We need 4,000 a year of the large belt pulley that turns a camera head. An MXL belt (2.032 mm pitch, 4.8 wide) drives it 3:1 from a flanged 30-tooth pinion with up to 0.4 N m, and the belt's middle runs 8 mm above the part's underside. The part is formed round a steel bearing sleeve, 35 mm across and reaching from −0.5 to 17.5 mm, with a groove 34 mm across from 7.4 to 8.9 and a knurl for the plastic to grip.

An arm's foot sits on top at 14.5 mm, held by three M3 screws at 21 mm radius (0, 180, 270°) and clocked by a 3 mm peg, 2.5 long, at 90°. A thin disc is held underneath by four 2.2 mm tapping screws at the same radius, at 45° and every 90° on. Above these, four loose toes, 4 wide and 1.2 thick, lie under the foot out to 22 mm radius. The air can be damp.

Three to one from 30 teeth means 90 teeth, 57.7 mm over their tips. At 0.4 N m the belt pulls with 0.4 / 0.0291 = 14 N, which is light work for a moulding. Glass-filled PBT takes up little water, so it doesn't swell off the steel sleeve in damp air; nylon would.

The teeth run the full height and the pinion's flanges guide the belt, so the mould opens straight, with no slides. Draft is 0.6°, and the teeth are true to size at the belt's middle. A lead-in at the top edge helps the belt on.

The underside is cored out to keep the walls even: 2.3 mm in the rim behind the tooth roots, 2.2 in the top, about 2 round the sleeve, with eight 1.2 mm ribs between hub and rim. Bosses take threaded inserts 5 mm long for the foot and pilot holes for the tapping screws. Pockets 1.4 mm deep leave the toes 0.2 mm of play, so the foot covers them without clamping them.

The model, in build123d:

```python
"""Pan pulley."""

import math
from build123d import *

DRAFT = 0.6  # on all mouldings
SLOPE = math.tan(math.radians(DRAFT))
LEAD_IN = 0.4
UP = (Align.CENTER, Align.CENTER, Align.MIN)
DOWN = (Align.CENTER, Align.CENTER, Align.MAX)
TAPPING_PILOT = 1.8  # for 2.2 mm thread-forming screws
MOULD_PLAY = 0.3
BELT_PITCH = 2.032
BELT_LAND = 0.254
GROOVE_DEPTH, GROOVE_FLOOR, GROOVE_FLANK = 0.7, 0.9, 20
TOOTH_LEAD_IN = 0.9  # at the top edge of the teeth
PAN_TEETH = 90
BELT_LINE = 15  # height of the belt's middle, from the same level as PULLEY_Z


def pitch_radius(teeth):
    return teeth * BELT_PITCH / math.tau


PLATE_T = 3
PAN_BEARING = {"bore": 20, "outside": 32, "width": 7, "inner": 23.8, "face": 27.6}  # 6804
PAN_SEAT = PAN_BEARING["outside"] - 0.02
PAN_WAVE = {"outside": 25.6, "bore": 21.4, "t": 0.3, "high": 1.4}  # 3.18 high when free
SPACER_L = 1.5
HUB_D, HUB_H, HUB_LIP = 35, 17.5, 29  # the bearing sleeve: outside, top, and the bore of its lip
HUB_GROOVE = 34  # the pulley is moulded into this groove and onto a knurl
SPINDLE_FLANGE_T = 3
PULLEY_Z, PULLEY_H = 7, 14.5
HUB_FLOOR = PLATE_T + SPINDLE_FLANGE_T + PAN_WAVE["high"] - PULLEY_Z  # where the lower bearing stands on the lip
HUB_GROOVE_Z = HUB_FLOOR + PAN_BEARING["width"]
PULLEY_WALL, PULLEY_HUB = 2.2, 39
PULLEY_RIBS, PULLEY_RIB_T, INSERT_BOSS_D, DISC_BOSS_D = 8, 1.2, 7.4, 5
FOOT_SCREW_R, FOOT_SCREW_ANGLES = 21, (0, 180, 270)
INSERT_D = 4
INSERT_L = 5
PEG_D = 3
PEG_ANGLE = 90
DISC_T = 0.5
DISC_SCREW_R, DISC_SCREW_ANGLES, DISC_PILOT_L = 21, (45, 135, 225, 315), 7.5
LEG_W = 4
TOE_R = 22
TOE_T = 1.2
TOE_PLAY = 0.2


def polar(radius, angle):
    return radius * math.cos(math.radians(angle)), radius * math.sin(math.radians(angle))


DISC_SPOTS = [polar(DISC_SCREW_R, a) for a in DISC_SCREW_ANGLES]
FOOT_SPOTS = [polar(FOOT_SCREW_R, a) for a in FOOT_SCREW_ANGLES]


def turned(*outline):
    """A solid of revolution about z from (radius, z) corners."""
    with BuildPart(mode=Mode.PRIVATE) as solid:
        with BuildSketch(Plane.XZ):
            Polygon(*outline, align=None)
        revolve(axis=Axis.Z)
    return solid.part


def toothed_drum(teeth, low, high, true_at, lead_in=0):
    """Drafted MXL teeth from low to high, true to size at the belt's middle. A groove lies on +x."""
    tips, flank = pitch_radius(teeth) - BELT_LAND, math.tan(math.radians(GROOVE_FLANK))
    with BuildPart(mode=Mode.PRIVATE) as drum:
        for z in (low, high):
            grown = (true_at - z) * SLOPE
            root, floor = tips - GROOVE_DEPTH + grown, GROOVE_FLOOR / 2 - 0.7 * grown
            with BuildSketch(Plane.XY.offset(z)):
                Circle(tips + grown)
                with PolarLocations(0, teeth):
                    Polygon((root, -floor), (root + 1, -floor - flank), (root + 1, floor + flank), (root, floor), align=None, mode=Mode.SUBTRACT)
        loft(ruled=True)
        if lead_in:
            add(turned((tips - lead_in, high), (tips + lead_in, high), (tips + lead_in, high - 2 * lead_in)), mode=Mode.SUBTRACT)
    return drum.part


def post(d, low, high):
    """A drafted round post that is d across at high, or, if high is the smaller, hangs down to there."""
    root, tip = d / 2 + abs(high - low) * SLOPE, d / 2
    return Solid.make_cone(*((root, tip) if high > low else (tip, root)), abs(high - low), Plane.XY.offset(min(low, high)))


def make_bearing_sleeve():
    """Holds both pan bearings in one bore. Its ends stand out of the pulley, and centre the index disc and the arm's foot."""
    c, outside, seat, groove_top = LEAD_IN, HUB_D / 2, PAN_SEAT / 2, HUB_GROOVE_Z + SPACER_L
    with BuildPart() as sleeve:
        with BuildSketch(Plane.XZ):
            Polygon((HUB_LIP / 2, -DISC_T), (outside, -DISC_T), (outside, HUB_GROOVE_Z), (HUB_GROOVE / 2, HUB_GROOVE_Z), (HUB_GROOVE / 2, groove_top), (outside, groove_top),
                    (outside, HUB_H - c), (outside - c, HUB_H), (seat + c, HUB_H), (seat, HUB_H - c), (seat, HUB_FLOOR), (HUB_LIP / 2, HUB_FLOOR), align=None)
        revolve(axis=Axis.Z)
    return sleeve.part


def pulley_underside():
    """What is cored out of the pan pulley from below: the ring between hub and rim, less bosses and ribs."""
    rim, deep = pitch_radius(PAN_TEETH) - BELT_LAND - GROOVE_DEPTH - PULLEY_WALL, PULLEY_H - PULLEY_WALL
    with BuildPart(mode=Mode.PRIVATE) as room:
        add(turned((PULLEY_HUB / 2, 0), (rim, 0), (rim - deep * SLOPE, deep), (PULLEY_HUB / 2 + deep * SLOPE, deep)))
        with BuildSketch():
            with PolarLocations((rim + PULLEY_HUB / 2) / 2, PULLEY_RIBS):
                Rectangle(rim - PULLEY_HUB / 2 + 1, PULLEY_RIB_T)
        extrude(amount=deep, taper=-DRAFT, mode=Mode.SUBTRACT)
        with PolarLocations(FOOT_SCREW_R, 4):
            add(post(INSERT_BOSS_D, deep, 0), mode=Mode.SUBTRACT)
        with Locations(*DISC_SPOTS):
            add(post(DISC_BOSS_D, deep, 0), mode=Mode.SUBTRACT)
            add(post(TAPPING_PILOT - 0.1, 0, DISC_PILOT_L))
        with PolarLocations(FOOT_SCREW_R, 4):
            add(post(3.3, 0, PULLEY_H - INSERT_L - 1))
    return room.part


def leg_rooms(reach):
    """Room for the four loose toes, out to that radius."""
    with BuildSketch(mode=Mode.PRIVATE) as rooms:
        for angle in DISC_SCREW_ANGLES[:2]:
            Rectangle(2 * reach, LEG_W + MOULD_PLAY, rotation=angle)
    return rooms.sketch


with BuildPart() as pulley:
    add(toothed_drum(PAN_TEETH, 0, PULLEY_H, BELT_LINE - PULLEY_Z, TOOTH_LEAD_IN))
    add(pulley_underside(), mode=Mode.SUBTRACT)
    Cylinder(HUB_GROOVE / 2, PULLEY_H, align=UP, mode=Mode.SUBTRACT)
    add(make_bearing_sleeve(), mode=Mode.SUBTRACT)
    with Locations(*[(x, y, PULLEY_H) for x, y in FOOT_SPOTS]):
        Cylinder(INSERT_D / 2, INSERT_L + 1, align=DOWN, mode=Mode.SUBTRACT)
    with Locations(*DISC_SPOTS):  # the disc's bosses are cored out above their screws
        add(post(2.4, PULLEY_H, DISC_PILOT_L + 1.2), mode=Mode.SUBTRACT)
    with Locations(polar(FOOT_SCREW_R, PEG_ANGLE)):
        add(post(PEG_D + MOULD_PLAY, PULLEY_H, PULLEY_H - INSERT_L - 1), mode=Mode.SUBTRACT)
    with BuildSketch(Plane.XY.offset(PULLEY_H)):  # pockets for the toes, which the foot covers without clamping them
        add(leg_rooms(TOE_R + 2 * TOE_PLAY))
    extrude(amount=-TOE_T - TOE_PLAY, mode=Mode.SUBTRACT)

result = pulley.part
```
